In a robot's shoulder joint, a hollow shaft links the motor to a strain wave gear. Positions run back from the gear cam's rear face.

- Cam: 16.5 mm bore, reaching 15 mm forward, shrunk on. Two opposed M3 set screws with 2 mm dog points stand 11.5 mm forward.
- 6803 bearings (17 mm bore) at 0 to 5 and 20 to 25 mm.
- Magnet rotor, bonded: 19.54 mm bore, 6 to 19 mm.
- Brake disc: 16 mm bore with two flats 15 mm apart; slides between 25.5 and 30 mm.
- Encoder ring: 14.8 mm bore, pressed on from 30 mm.
- A 12 mm tube passes through, turning at a hundredth of the speed, and may not touch.
- Torque up to 1.2 N m, speed up to 2,500 rpm. The cam must run true and may neither turn nor slide.
- 400 a year.

The neighbours leave only a thin tube: 13 mm of bore to clear the 12 mm tube inside, and 14.8 mm outside at the smallest seat. That is 0.9 mm of wall, so I use 42CrMo4 steel. A round tube of 14.8 by 13 mm sees about 5 MPa of shear at 1.2 N m.

It is turned, then the seats for bearings, cam and encoder ring are ground so that the cam runs true. The diameters step down from a collar in the middle, so parts go on from both ends. The collar is 21.9 mm across, and the magnet rotor stops against it.

The cam seat is 0.02 mm over its bore. As a second hold, two slots of 2.4 mm are milled across the shaft for the dog points. Both ends of each slot are walled, so the cam can't slide even if the shrink fit lets go.

Two longer flats, 14.9 mm apart, drive the brake disc and let it float.

CAD program (OpenSCAD, mm):

```openscad
// Rotor shaft 20. Z runs to the rear, and the gear cam's rear face lies at z = 36.

$fn = 96;
eps = 0.01;

FIT = 0.03;
FLAT_FIT = 0.1;
PRESS = 0.01;
RING_PRESS = 0.02;
BEARING_BORE = 17;
BEARING_WIDE = 5;
SPRING_LONG = 1.5;
SHAFT_BORE = 13;
SHAFT_END = 16;
SHAFT_FLATS = 15;
ROTOR_SEAT = 19.5;
CODE_SEAT = 14.8;
CAM_BORE = 16.5;
CAM_LONG = 18;
CAM_SCREWS_AT = 11.5;
SEAL_WIDE = 3;
CAM_FLATS = 14.8;
CAM_SLOT = 2.4;
DISC_STOP = -1;
DISC_SEAT = 3.5;

gear = 36;  // the gear's length
stack = 13;
stack_from = gear + 6;
stack_to = stack_from + stack;
rear_bearing = stack_to + 1;  // it lies within the stator's end turns
back = rear_bearing + BEARING_WIDE + SPRING_LONG;

CODE_HUB = 2.4;  // the length of an encoder ring's seat

// Stations along the shaft
shaft_front = gear - CAM_LONG + SEAL_WIDE + 0.5;
screws = gear - CAM_SCREWS_AT;
shoulder = gear + BEARING_WIDE;
disc_from = back + DISC_STOP;
disc_to = back + DISC_SEAT;
shaft_back = disc_to + CODE_HUB;

// Radii
cam = (CAM_BORE + RING_PRESS) / 2;
seat = (BEARING_BORE + PRESS) / 2;
disc = (SHAFT_END - FIT) / 2;
code = (CODE_SEAT + RING_PRESS) / 2;
collar = ROTOR_SEAT / 2;

module shaft_outline() {
    polygon([
        [SHAFT_BORE / 2, shaft_front],
        [cam - 0.3, shaft_front],
        [cam, shaft_front + 0.3],
        [cam, gear],
        [seat, gear + 0.3],
        [seat, shoulder],
        [collar, shoulder],
        [collar, shoulder + 0.3],
        [collar + 1.2, shoulder + 0.3],
        [collar + 1.2, stack_from],
        [collar, stack_from],
        [collar, rear_bearing - 0.3],
        [collar - 0.3, rear_bearing],
        [seat, rear_bearing],
        [seat, disc_from - 0.2],
        [seat - 0.2, disc_from],
        [disc, disc_from],
        [disc, disc_to - 0.2],
        [disc - 0.2, disc_to],
        [code, disc_to],
        [code, shaft_back - 0.3],
        [code - 0.3, shaft_back],
        [SHAFT_BORE / 2, shaft_back]
    ]);
}

// A pair of flats, from one height to another
module flats(from, to, across) {
    for (side = [-1, 1])
        translate([0, side * (across / 2 + 2), (from + to) / 2])
            cube([SHAFT_END, 4, to - from], center = true);
}

difference() {
    rotate_extrude() shaft_outline();

    // The slots for the wave generator's set screws, walled at both ends
    flats(screws - CAM_SLOT / 2, screws + CAM_SLOT / 2, CAM_FLATS);

    // The flats in the brake disc
    flats(disc_from, disc_to + eps, SHAFT_FLATS - FLAT_FIT);
}
```
